A hot pot turns inside a drum that also holds hoses and wiring. A fixed barrier must keep the pot's heat away from them and from the cooling air.

Datum: the pot's axis where the tilt axis crosses it; Z toward the mouth, up at right angles, in mm.
- The pot is 304 in diameter, at 250 °C, and turns at up to 50 rpm.
- Two rails carry the barrier. Their outer edges are 163 to each side, from 110 to 112 below the axis.
- A flat rear screen stands at Z -101.
- The drum's shell has an inner radius of 209. Above the axis, leave 25 inside it for a 6 mm mat and hoses.
- A conical front ring narrows from radius 210 at Z 171 to 182 at Z 204.
- Two sensors see or touch the pot: one straight above at Z 28, one 45° to the left at Z 14. The widest part that goes through the barrier is 10.
- The drum tilts through 135°. Load: mat and hoses, under 1 kg.
- 300 a year.

A rolled half-cylinder would do, but four 45° folds make a similar arch on a press brake and give flat seats for sensors and hose clips. The hood is 0.8 mm stainless 304, which needs no coating at this temperature.

Its flats are 163 mm from the axis, 11 mm clear of the pot. The corners reach about 177 mm, which leaves some 32 mm inside the shell for mat and hoses. Two upright legs come down to 112 mm below the axis, along the outer edges of the rails, where they can be welded.

The hood runs from the screen at Z -101 to Z 196, a length of 297 mm. Low down, the legs are further from the axis and would strike the conical front ring. Below -80 mm they are therefore cut back to Z 178.

Two 14 mm holes let the sensors see or touch the pot, with 2 mm round the widest part that goes through.

CAD program (build123d, mm):

```python
"""Heat hood."""

import math
from build123d import *

X, Y, Z = Vector(1, 0, 0), Vector(0, 1, 0), Vector(0, 0, 1)


def facing(at, way, x=None):
    """A place whose z points along way."""
    return Location(Plane(at, x_dir=x, z_dir=way))


THIN = 0.8
SKIN = 1
STOUT = 2
PLATE = 3
SHROUD_R = 210
DRUM_BACK = -150
RING_FACE = 204
CRADLE_BACK = DRUM_BACK + SKIN
CRADLE_FACE = CRADLE_BACK + PLATE
RIB_H = 45
RAIL_X = 140
RAIL_Y = -110
RAIL_LEG = 23
HOOD_R = RAIL_X + RAIL_LEG
HOOD_Z = (CRADLE_FACE + RIB_H, 196)
HOOD_NOTCH = (-80, 178)
PYROMETER_Z = 28
PYROMETER_THREAD = 12
PROBE_Z = 14
SENSOR_FEET = [Rot(0, 0, angle) * facing((0, HOOD_R + THIN, z), Y, X) for angle, z in ((0, PYROMETER_Z), (45, PROBE_Z))]


def block(x, y, z, mode=Mode.ADD):
    """A box between pairs of coordinates."""
    with Locations((sum(x) / 2, sum(y) / 2, sum(z) / 2)):
        Box(x[1] - x[0], y[1] - y[0], z[1] - z[0], mode=mode)


def holes(places, d, depth):
    """Holes along z of each place, depth to either side of it."""
    with Locations(*places):
        Hole(d / 2, depth)


def beside(points, t):
    """The line that runs t to the left of the given one."""
    line = [Vector(p) for p in points]
    lefts = [Z.cross(b - a).normalized() for a, b in zip(line, line[1:])]
    return [p + (a + b) * (t / (1 + a.dot(b))) for p, a, b in zip(line, [lefts[0], *lefts], [*lefts, lefts[-1]])]


def strip(points, t, radii=None):
    """The section of a folded or spun sheet: one face runs through the points and the metal lies to their left. Inside radii are t unless given."""
    line, back = [Vector(p) for p in points], beside(points, t)
    with BuildSketch() as section:
        Polygon(*line, *back[::-1], align=None)
        for i, r in enumerate(radii or [t] * (len(line) - 2), 1):
            leftward = (line[i] - line[i - 1]).cross(line[i + 1] - line[i]).Z > 0
            inner, outer = (back[i], line[i]) if leftward else (line[i], back[i])
            fillet(section.vertices().sort_by_distance(inner)[0], r)
            fillet(section.vertices().sort_by_distance(outer)[0], r + t)
    return section.sketch


def fold(plane, points, t, width):
    """A strip of that section, from the plane along its normal."""
    extrude((plane * strip(points, t)).faces(), width, dir=plane.z_dir)


def arch(r, foot):
    """Half an octagon over the pot, on two legs."""
    half = r * math.tan(math.radians(22.5))
    return [(-r, foot), (-r, half), (-half, r), (half, r), (r, half), (r, foot)]


with BuildPart() as hood:
    fold(Plane.XY.offset(HOOD_Z[0]), arch(HOOD_R, RAIL_Y - STOUT), THIN, HOOD_Z[1] - HOOD_Z[0])
    block((-SHROUD_R, SHROUD_R), (-SHROUD_R, HOOD_NOTCH[0]), (HOOD_NOTCH[1], RING_FACE), Mode.SUBTRACT)  # clear of the front ring
    holes(SENSOR_FEET, PYROMETER_THREAD + 2, 2 * THIN)

result = hood.part
```
